A soft caterpillar robot ends in this 29 mm length, measured on a line 4.2 mm above the leg tips. It flexes toward the belly as half of a joint that curls 180 degrees over 47 mm.

Taking the front face and the leg tips as datum: the front joins another soft length, 10 mm wide and 7.3 high, with a lamp of 2.5 by 2 by 1.4 mm across the joint, 2.6 mm up on the left flank. A yoke 8 mm wide and 3 high presses forward 21.15 mm back, centred 1.6 mm up, with 0.78 N at peak. Its two strands, 0.62 mm thick, run forward 4 mm apart at that height. Round and behind the yoke a separate foot, 10 mm wide, is bonded underneath with its top 3.1 mm up. It shares a second lamp with the tail, 23.5 mm back and 2.6 mm up. Each lamp has a round cover, 3.6 mm across, let 0.4 mm into the flank. Fine leads run to both lamps. Make ten a year.

The pull that curls the tail also presses on it, so it must be soft in bending and still carry the yoke. I use Shore 10A silicone, cast against a dam that forms the front joint.

The flexing part has wedge legs 4.7 mm apart under a solid back. At 21.15 mm the belly stops in an upright step, and its wall is the yoke's seat. After channels and slit, 17.5 mm² remains and carries 0.78 N at 0.045 MPa. A 2 mm buttress in front of the wall fills half the last notch.

Behind the step only the back continues, above 3.1 mm. Its flat underside gives the foot a broad face for adhesive. The height falls to 6.8 mm, and the end is cut at a slope of 22 degrees. Two 1.5 mm channels open through the seat. The lead slit, 1 mm wide, runs on past it to the rear lamp, whose pocket lies partly in the tail and partly in the foot.

The part in FreeCAD (millimetres):

```python
"""Tail, cut from the program of the whole body and left where it lies there.

X runs toward the tail end, Y across and Z up, from an origin at the leg tips under the middle of the whole body.
The front face meets the line of the leg tips at X 22.3, Z -5.9. The part slopes down by 15.7 degrees there, and by 6 at its end.
A station s is the distance along the bending line from the tip of the robot's head, and the front face is at 71; a height h is measured up from the leg tips.
"""

import FreeCAD as App
import Part
from FreeCAD import Vector
import math

LENGTH = 100
BEND_H = 4.2
HEAD_RISE = 78  # slope of the bending line at the tip of the head
ARCS = [(24, 65), (10, 22), (10, -1), (20, 10), (36, -12)]  # length, and degrees turned toward the belly
BEND_R = ARCS[-1][0] / math.radians(-ARCS[-1][1])  # the whole tail lies on the last arc
WIDTH = 10
FLANK_H = 3
HEIGHTS = [(0, 5.5), (34, 7.3), (66, 7.3), (LENGTH, 6.8)]  # station, height of the back
TAIL_SLOPE = 22
MID = 47.5
LEG_PITCH = 4.7
LEG_TIP = 2.2
LEG_TIP_R = 1
NOTCH_H = 2.6  # to the point of the vee
NOTCH_R = 0.3
LEGS = [MID + k * LEG_PITCH for k in range(5, 11)]
FOOT = LEGS[-1]  # the tail foot stands in place of the last leg
MARKER_PITCH = 5 * LEG_PITCH
SEAM = MID + MARKER_PITCH
BORE_D = 1.5
COIL_H = 1.6
COIL_Y = 2
SLIT_W = 1
SLIT_END = FOOT + LEG_PITCH / 2
SEAT = FOOT - LEG_PITCH / 2
SEAT_W = 8
SEAT_H = 3
BUTTRESS_L = 2
PLAY = 0.1
MARKER_H = 2.6
EMITTER_L = 2.5  # subminiature T-3/4 package
EMITTER_W = 2
EMITTER_T = 1.4
JOINT_L = 3.5  # room for the solder joints on both pins
JOINT_W = 1.2
LEAD_ROOM = 0.3  # beside the emitter, for the lead of its further pin
LEAD_WAY = 0.6  # a groove from the pocket to the next notch, and through its root to the slit, clear of the coil
LEAD_WAY_H = 2.8
LEAD_WAY_DEPTH = 0.8
COVER_R = 1.8
COVER_SEAT = 0.4
FOOT_L = 7.2
SIDES = (-COIL_Y, COIL_Y)


def on_line(s, h, y=0):
    """The frame at a station, from the tip of the head."""
    x, z, slope = 0, 0, HEAD_RISE
    for arc in ARCS:
        length, turn = arc
        run = s if arc is ARCS[-1] else min(s, length)
        turned = turn * run / length
        chord = 2 * run / math.radians(turned) * math.sin(math.radians(turned / 2)) if turned else run
        x += chord * math.cos(math.radians(slope - turned / 2))
        z += chord * math.sin(math.radians(slope - turned / 2))
        slope, s = slope - turned, s - run
    frame = App.Placement(Vector(x, y, z), App.Rotation(Vector(0, 1, 0), -slope))
    return frame * App.Placement(Vector(0, 0, h - BEND_H), App.Rotation())


BODY_PLACE = App.Placement(on_line(MID, 0).Base, App.Rotation())


def station(s, h=0, y=0):
    return BODY_PLACE.inverse() * on_line(s, h, y)


def height(s):
    (a, first), (b, second) = next(pair for pair in zip(HEIGHTS, HEIGHTS[1:]) if s <= pair[1][0])
    return first + (second - first) * (1 - math.cos(math.pi * (s - a) / (b - a))) / 2


def fibre(first, last, h):
    """The arc that runs beside the bending line between two stations."""
    return Part.Arc(*[station(s, h).Base for s in (first, (first + last) / 2, last)]).toShape()


def box(frame, length, width, tall, corner):
    """A box in a frame, from its low corner there."""
    return Part.makeBox(length, width, tall, Vector(*corner)).transformed(frame.toMatrix())


def dome(top, bottom):
    """The body's section between two heights."""
    half = WIDTH / 2
    points = [Vector(0, -half, FLANK_H), Vector(0, -half, bottom), Vector(0, half, bottom), Vector(0, half, FLANK_H)]
    back = Part.Ellipse(Vector(0, half, FLANK_H), Vector(0, 0, top), Vector(0, 0, FLANK_H))
    edges = [Part.LineSegment(a, b).toShape() for a, b in zip(points, points[1:])]
    return Part.Wire([*edges, Part.ArcOfEllipse(back, 0, math.pi).toShape()])


def belly():
    """The air under the legs."""
    def at(s, h, along=0):
        return station(s, h).multVec(Vector(along, 0, 0))

    def edges_at(shape, spots):
        return [e for e in shape.Edges if any(e.CenterOfMass.distanceToPoint(spot) < 0.01 for spot in spots)]

    vees = [(at(a, 0, LEG_TIP / 2), at((a + b) / 2, NOTCH_H), at(b, 0, -LEG_TIP / 2)) for a, b in zip(LEGS, LEGS[1:])]
    front, rear = at(LEGS[0], 0, -LEG_PITCH), at(LEGS[-1], 0, 2 * LEG_PITCH)
    below = min(front.z, rear.z) - NOTCH_H
    outline = [front, *[spot for vee in vees for spot in vee], rear, Vector(rear.x, 0, below), Vector(front.x, 0, below), front]
    face = Part.Face(Part.makePolygon(outline))
    air = face.translated(Vector(0, -WIDTH, 0)).extrude(Vector(0, 2 * WIDTH, 0))
    air = air.makeFillet(LEG_TIP_R, edges_at(air, [spot for vee in vees for spot in vee[::2]]))
    return air.makeFillet(NOTCH_R, edges_at(air, [vee[1] for vee in vees]))


def channels(first, last):
    bores = []
    for y in SIDES:
        circle = Part.Circle(Vector(0, 0, 0), Vector(1, 0, 0), BORE_D / 2).toShape()
        section = Part.Face(Part.Wire(circle)).transformed(station(first, COIL_H, y).toMatrix())
        centre = station(first, BEND_H + BEND_R, y).Base
        bores.append(section.revolve(centre, Vector(0, -1, 0), math.degrees((last - first) / BEND_R)))
    return bores


def slit(first, last, below=NOTCH_H, width=SLIT_W):
    roof, floor = fibre(first, last, BEND_H), fibre(last, first, -below)
    rear = Part.LineSegment(station(last, BEND_H).Base, station(last, -below).Base).toShape()
    front = Part.LineSegment(station(first, -below).Base, station(first, BEND_H).Base).toShape()
    face = Part.Face(Part.Wire([roof, rear, floor, front]))
    return face.translated(Vector(0, -width / 2, 0)).extrude(Vector(0, width, 0))


def slot(length, width, y=0):
    """A face with round ends, centred at a height y."""
    r = width / 2
    x = length / 2 - r
    return Part.Face(Part.Wire([
        Part.LineSegment(Vector(-x, y - r, 0), Vector(x, y - r, 0)).toShape(),
        Part.Arc(Vector(x, y - r, 0), Vector(x + r, y, 0), Vector(x, y + r, 0)).toShape(),
        Part.LineSegment(Vector(x, y + r, 0), Vector(-x, y + r, 0)).toShape(),
        Part.Arc(Vector(-x, y + r, 0), Vector(-x - r, y, 0), Vector(-x, y - r, 0)).toShape(),
    ]))


def emitter_room():
    """The pocket of an emitter, with room for its solder joints and for one lead to pass beside it."""
    down = Vector(0, 0, -EMITTER_T)
    room = Part.makeBox(EMITTER_L, EMITTER_W, EMITTER_T, Vector(-EMITTER_L / 2, -EMITTER_W / 2, -EMITTER_T))
    room = room.fuse(slot(JOINT_L, JOINT_W).extrude(down))
    room = room.fuse(slot(EMITTER_L - 2 * LEAD_ROOM, 2 * LEAD_ROOM, EMITTER_W / 2).extrude(down))
    return room.removeSplitter()


def marker_pocket(s, groove=False):
    """The seat of a cover, the pocket of its emitter, and the leads' groove toward the tail."""
    pocket = Part.makeCylinder(COVER_R, 2 * COVER_SEAT).fuse(emitter_room())
    if groove:
        corner = Vector(0, LEAD_WAY_H - MARKER_H - LEAD_WAY / 2, COVER_SEAT - LEAD_WAY_DEPTH)
        pocket = pocket.fuse(Part.makeBox(LEG_PITCH / 2, LEAD_WAY, LEAD_WAY_DEPTH + COVER_SEAT, corner))
    side = App.Placement(Vector(0, 0, 0), App.Rotation(Vector(1, 0, 0), 90))
    place = station(s, MARKER_H, COVER_SEAT - WIDTH / 2) * side
    return pocket.removeSplitter().transformed(place.toMatrix())


def make_tail(steps=10):
    """Domed back, wedge legs, buttress, coil channels, slit and pockets."""
    first, last = SEAM - 1, LENGTH + 1
    stations = [SEAM + (LENGTH - SEAM) * k / steps for k in range(steps + 1)]
    sections = [dome(height(s), -LEG_TIP_R).transformed(station(s).toMatrix()) for s in stations]
    tail = Part.makeLoft(sections, True, False)
    tail = tail.cut(belly())

    seat_w = SEAT_W + PLAY
    buttress = box(station(SEAT, COIL_H), BUTTRESS_L, seat_w, SEAT_H, (-BUTTRESS_L, -seat_w / 2, -SEAT_H / 2))
    tail = tail.fuse(buttress).removeSplitter()

    lead_way = box(
        station(SEAM + LEG_PITCH / 2, LEAD_WAY_H + LEAD_WAY / 2),
        LEAD_WAY, WIDTH, 2 * LEAD_WAY, (-LEAD_WAY / 2, -WIDTH, -2 * LEAD_WAY),
    )
    # The step for the foot; its wall is the seat of the rear yoke
    step = box(station(SEAT, COIL_H + SEAT_H / 2), 2 * FOOT_L, 2 * WIDTH, 2 * SEAT_H, (0, -WIDTH, -2 * SEAT_H))
    tail_end = station(LENGTH, COIL_H + SEAT_H / 2) * App.Placement(Vector(0, 0, 0), App.Rotation(Vector(0, 1, 0), -TAIL_SLOPE))
    beyond = box(tail_end, 2 * WIDTH, 4 * WIDTH, 4 * WIDTH, (0, -2 * WIDTH, -2 * WIDTH))

    rooms = [marker_pocket(SEAM, groove=True), marker_pocket(FOOT)]
    for tool in [lead_way, *channels(first, last), slit(first, SLIT_END), *rooms, step, beyond]:
        tail = tail.cut(tool)
    return tail.removeSplitter()


result = make_tail()
Part.show(result)
```
